A robot's bell-shaped cover is split into sections. This one is the lower rear quarter on the robot's left.

Datum: x from the centre plane, y to the rear, z from the floor.

- Outline: at z 206 it reaches x 191 and y 166; at z 436, x 137 and y 147, with rounded corners.
- It is joined for good to its neighbours at y -32 and z 436, with no visible seam.
- At x 0 it meets the right half, which comes off for service.
- M4 threads in the frame, facing outward: (174, 15, 216), (174, 105, 216), (122, 15, 403).
- A control panel with a fan lies at y 143. It must stay open over x ±46, z 222 to 414, and the fan's air must not return inside.
- Smooth, white, wiped daily.
- Five a year.

This is a curved skin with a few precise seats, so I print it upright in resin, 3 mm thick, then sand and paint it.

Along both permanent joints, except close to the centre seam, runs a 3 mm flange, 11 mm deep from the outer face. It gives the glue an area that a bare edge lacks. Two 4 mm dowels in each joint line up the skins, so little filling is needed.

At each thread a boss of 18 mm reaches inward to the frame. The screw head sits in a 9 mm pocket on a 4 mm seat, so tightening clamps solid resin, not the curved wall. The upper pocket has a recess for a cap.

Round the panel's opening a 3 mm reveal runs inward to 1 mm from the panel and keeps the fan's air out of the shell. The edge stops 0.5 mm short of the centre plane, so both halves seat on the frame before they touch. A tongue laps the seam only above the opening.

CAD program (CadQuery, mm):

```python
"""Left rear bell."""

import math
import cadquery as cq

BOND = 0.05
WALL = 3
SEAM = 0.5  # from the centre plane to the edge of each half, so that both seat on the frame before they meet
LAP, LAP_ROOT, LAP_T, LAP_PLAY = 6, 10, 2.4, 0.4  # tongue on the left halves
BOSS_D, POCKET_D, SEAT_T, SHELL_HOLE = 18, 9, 4, 5  # sunk seats of the shell screws
BELL_ROWS = [(206, 191, -230, 166, 9), (252, 175, -217, 166, 8), (298, 161, -204, 165, 7), (344, 151, -193, 161, 6.3), (390, 143, -183, 156, 5.7),
             (436, 137, -174, 147, 5.2), (482, 132, -166, 137, 4.8), (528, 128, -159, 126, 4.5), (576, 127, -154, 117, 4.2)]
BELL_JOINT_Y, BELL_JOINT_ROW, JOINT_T, JOINT_W = -32, 5, 3, 11  # each half is bonded from three sections that fit the resin printer, and filled smooth
JOINT_PIN_IN, JOINT_PIN_ANGLES, JOINT_PIN_ROWS = 7, (20, 60), (1, 4)  # two dowels locate each section on the next
BELL_SCREW_Z, BELL_SCREW_YS = 216, (15, 105)
CAP_X = 140
CAP_RECESS = 12.6
PRY_W, PRY_OUT, PRY_UNDER = 4, 2, 1  # notch for a blade under each cap's flange
PANEL_WINDOW, PANEL_GAP = (92, 222, 414), 1  # width, from, to
BELL_JOINT_Z = BELL_ROWS[BELL_JOINT_ROW][0]
PIN_D = 4
BELL_BRACKET_X = 174
SHELF_TOP = 420
SHELF_HALF = 122
FLANGE_SCREW = 17
SHELF_SCREW_Y = 15
PANEL_Y = 143

SHELF_SCREW_Z = SHELF_TOP - FLANGE_SCREW
BELL_SEATS = [(BELL_BRACKET_X, y, BELL_SCREW_Z) for y in BELL_SCREW_YS] + [(SHELF_HALF, SHELF_SCREW_Y, SHELF_SCREW_Z)]
CAP_SEAT = (CAP_X, SHELF_SCREW_Y, SHELF_SCREW_Z)


def outline_points(angles, z, half, front, rear, power):
    """Points of a level section of the body: a superellipse."""
    points = []
    for a in angles:
        c, s = math.cos(math.radians(a)), math.sin(math.radians(a))
        r = (abs(c) ** power + abs(s) ** power) ** (-1 / power)
        points.append(cq.Vector(half * r * c, (front + rear) / 2 + (rear - front) / 2 * r * s, z))
    return points


def outline(*row):
    points = outline_points([180 + 7.5 * k for k in range(48)], *row)
    return cq.Wire.assembleEdges([cq.Edge.makeSpline(points, periodic=True, parameters=list(range(49)))])


def shrunk(rows, wall):
    """The rows of the room inside a wall; it runs 1 past both open ends."""
    inner = []
    for k, (z, half, front, rear, power) in enumerate(rows):
        a, b = rows[max(k - 1, 0)], rows[min(k + 1, len(rows) - 1)]
        step = [wall * math.hypot(1, (b[i] - a[i]) / (b[0] - a[0])) for i in (1, 2, 3)]
        inner.append((z - (k == 0) + (k == len(rows) - 1), half - step[0], front + step[1], rear - step[2], power))
    return inner


def bell_body(wall=0):
    rows = BELL_ROWS
    if wall:
        rows = shrunk(BELL_ROWS, wall)
        rows[-1] = (rows[-1][0] - wall, *rows[-1][1:])
    return cq.Workplane(obj=cq.Solid.makeLoft([outline(*row) for row in rows]))


def slab(x0, x1, low=0):
    return cq.Workplane("XY").box(x1 - x0, 1000, 1400, centered=(False, True, False)).translate((x0, 0, low))


def peg(seat, diameter, length):
    """A cylinder that runs outward (+x) from a seat."""
    return cq.Workplane("YZ", origin=seat).circle(diameter / 2).extrude(length)


def window(width, low, high, y):
    return (
        cq.Workplane("XY")
        .box(width, 200, high - low, centered=(True, False, True))
        .edges("|Y")
        .fillet(6)
        .translate((0, y, (low + high) / 2))
    )


width, low, high = PANEL_WINDOW

# glue flanges of the sections
inside = (
    cq.Workplane("XY")
    .box(300, 600, 2 * JOINT_T, centered=(False, True, True))
    .translate((2 * LAP_ROOT + JOINT_T, BELL_JOINT_Y, BELL_JOINT_Z))
)
upright = (
    cq.Workplane("XY")
    .box(300, 2 * JOINT_T, BELL_JOINT_Z - BELL_ROWS[0][0], centered=(False, True, False))
    .translate((2 * LAP_ROOT + JOINT_T, BELL_JOINT_Y, BELL_ROWS[0][0]))
)
inside = inside.union(upright).cut(bell_body(JOINT_W))

# dowels: two in the upright joint, then those in the level one
pin_rows = shrunk(BELL_ROWS, JOINT_PIN_IN)
for k in JOINT_PIN_ROWS:
    at = (pin_rows[k][1], BELL_JOINT_Y, pin_rows[k][0])
    inside = inside.cut(cq.Workplane("XZ", origin=at).circle(PIN_D / 2 + BOND).extrude(JOINT_T, both=True))
for at in outline_points(JOINT_PIN_ANGLES, *pin_rows[BELL_JOINT_ROW]):
    inside = inside.cut(cq.Workplane("XY", origin=at.toTuple()).circle(PIN_D / 2 + BOND).extrude(JOINT_T, both=True))

# a reveal closes the window off against the rear panel, so that the fan's air leaves the shell
inside = inside.union(window(width + 2 * WALL, low - WALL, high + WALL, PANEL_Y + PANEL_GAP))
inside = inside.intersect(bell_body(WALL / 2).intersect(slab(SEAM, 300)))

# the +x half of the body, hollow, with the tongue that laps the seam
tongue = bell_body(WALL + LAP_PLAY).intersect(slab(-LAP, LAP_ROOT / 2, high + WALL + LAP_PLAY))  # the lap ends above the window
room = bell_body(WALL).intersect(slab(LAP_ROOT, 300))
for seat in BELL_SEATS:
    room = room.cut(peg(seat, BOSS_D, 80))
half = (
    bell_body()
    .intersect(slab(SEAM, 300))
    .union(tongue)
    .cut(bell_body(WALL + LAP_PLAY + LAP_T).intersect(slab(-2 * LAP, 2 * LAP_ROOT)))
    .cut(room)
)

# a sunk hole at each seat
for x, y, z in BELL_SEATS:
    half = half.cut(peg((x, y, z), SHELL_HOLE, SEAT_T)).cut(peg((x + SEAT_T, y, z), POCKET_D, 80))

# recess for the cap, with its notch
x, y, z = CAP_SEAT
notch = (
    cq.Workplane("XY")
    .box(10, PRY_W, PRY_OUT + 1, centered=(False, True, True))
    .translate((x - PRY_UNDER, y, z - CAP_RECESS / 2 - (PRY_OUT - 1) / 2))
)
half = half.cut(peg(CAP_SEAT, CAP_RECESS, 10)).cut(notch)

half = half.union(inside).cut(window(width, low, high, 0))

# the section below the level joint and behind the upright one
section = half.intersect(
    cq.Workplane("XY").box(600, 300, BELL_JOINT_Z, centered=(True, False, False)).translate((0, BELL_JOINT_Y, 0))
)

result = section
```
